Horizontal guide rollers on a tugger's deck run along a cart's rails. Each turns on a 608 bearing held by an M8 screw into a painted steel bar, and something must carry the bearing's inner ring at the right height above that bar. From the bar's top face, the 3 mm deck sheet lies on it and has a slot 14 mm wide round the screw. The roller's underside hangs 3 mm below the bearing's lower face and must clear the deck by about 1 mm. The inner ring has an 8 mm bore and a 12.5 mm shoulder. A cart may push a roller sideways with 520 N, 3.5 mm above the bearing's lower face. Use is indoors, and 1800 pieces are needed a year.

Height follows from the stack: 3 mm of deck, 1 mm of clearance and 3 mm of roller hub make 7 mm. The spacer stands on the bar and not on the deck, so the painted sheet stays out of the joint. The bar is painted too: its top must be masked, or scraped bare, 14 mm wide round each thread, so that the screw clamps steel on steel.

I turn it from free-cutting 11SMnPb30 bar, as a plain ring with zinc plating, which suits 1800 pieces and needs no second set-up. The outside is 12 mm: it bears on the inner ring only, never on the seal or outer ring, and passes the 14 mm slot with 1 mm on either side. An 8.4 mm bore clears the screw.

The side push tilts the joint with 520 N × 10.5 mm = 5.5 Nm. Against a foot of 5.7 mm radius that takes about 1 kN of clamping. To keep the foot from sliding takes more: at a friction of 0.15, 520 N / 0.15 = 3.5 kN, which an M8 screw gives when tightened to about 6 Nm. Chamfers of 0.3 mm on the outer edges keep burrs off the seats.

The part in CadQuery (millimetres):

```python
"""Roller spacer."""

import cadquery as cq

WALL = 3

ROLLER_SEAT = (3, 10)
SPACER_H = WALL + 1 + ROLLER_SEAT[0]

result = (
    cq.Workplane("XY")
    .circle(6)
    .extrude(SPACER_H)
    .edges("%CIRCLE")
    .chamfer(0.3)
    .faces("<Z")
    .workplane(origin=(0, 0, 0))
    .hole(2 * 4.2)
)
```
